200 kg of goods stand on this plate, the top skin of a delivery robot's deck. A rubber mat covers it.

Coordinates from the deck's centre, x across, y rearward:

- Aluminium beams below: 30 wide, x = ±190. Between them 20 mm ribs every 110, from y = −190 to 470, and an 80 mm tube at y = −440; outside them 20 mm ribs at y = ±90, ±270 and ±440.
- Aluminium strip on edge, 3 thick and 20 high, round the outer ribs' ends from beam to beam: inner face at x = ±368 and y = ±480, corner radius 120. Plate, beams, ribs and strip are welded together.
- Surrounding plastic rim: inside about 770 × 994, corner radius 137.
- Deck screws, M8 with 13 mm heads, dropped through from above into the beams: x = ±190, y = −225, 20, 260.
- Mast foot, lying flat on top. Its M8 blind nuts have 11 mm bodies and 14 mm, 90° heads: (±92, −461), (±55, −423), (±60, −468).
- Cable grommet with a 37 mm flange: (0, −457).

One stillage foot brings 490 N. Keep it light. Indoors; 200 plates a year.

The largest free field is 200 × 350 mm, between the front tube and the first rib. A plate of that shape, clamped all round, sees about 1.0 × 490 N / (3 mm)² = 54 MPa at its edges with a stillage foot in the middle. A foot nearer an edge strains that edge more, but even a point load stays below 6/π × 490 N / (3 mm)² = 104 MPa there, and 6061 softened by welding yields near 110. In aluminium the plate weighs about 6 kg.

It is laser-cut to 766 × 990 mm with 135 mm corners, which leaves about 2 mm to the rim for its scatter.

Six 15 mm holes let the deck screws' heads through, so they clamp in the beams and not on the skin. The six mast holes are 11 mm, countersunk to 14 mm, and the nuts' heads finish flush under the mast's foot. A 40 mm hole clears the grommet's flange.

CAD program (OpenSCAD, mm):

```openscad
// Deck plate.

$fn = 96;
eps = 0.01;

SIDES = [-1, 1];
DECK_W = 776;
DECK_L = 1000;
DECK_R = 140;
DECK_T = 3;
DECK_INSET = 5;
BOSS_HOLE = 15;
RIVET_HOLE = 11;
RIVET_HEAD = 14;
RAIL_X = 190;
POST_YS = [-225, 20, 260];
POSTS = [for (s = SIDES, y = POST_YS) [s * RAIL_X, y]];
CABLE_Y = -457;
CABLE_HOLE = 40;
MAST_BOLTS = [for (p = [[92, -461], [55, -423], [60, -468]], s = SIDES) [s * p[0], p[1]]];

module bore(d, z0, z1, at = [[0, 0]]) {
    for (p = at)
        translate([p[0], p[1], z0 - eps])
            cylinder(d = d, h = z1 - z0 + 2 * eps);
}

module rounded(w, l, r) {
    offset(r = r, $fn = 360)
        square([w - 2 * r, l - 2 * r], center = true);
}

// The deck's outline, set in all round.
module plan(inset) {
    rounded(DECK_W - 2 * inset, DECK_L - 2 * inset, DECK_R - inset);
}

// A through hole with a 90 degree countersink in the top face.
module countersunk(d, head, t) {
    sink = (head - d) / 2;
    translate([0, 0, -eps])
        cylinder(d = d, h = t + 2 * eps);
    translate([0, 0, t - sink])
        cylinder(r1 = d / 2, r2 = head / 2 + eps, h = sink + eps);
}

difference() {
    linear_extrude(DECK_T)
        plan(DECK_INSET);
    bore(BOSS_HOLE, 0, DECK_T, POSTS);
    for (p = MAST_BOLTS)
        translate(p)
            countersunk(RIVET_HOLE, RIVET_HEAD, DECK_T);
    bore(CABLE_HOLE, 0, DECK_T, [[0, CABLE_Y]]);
}
```
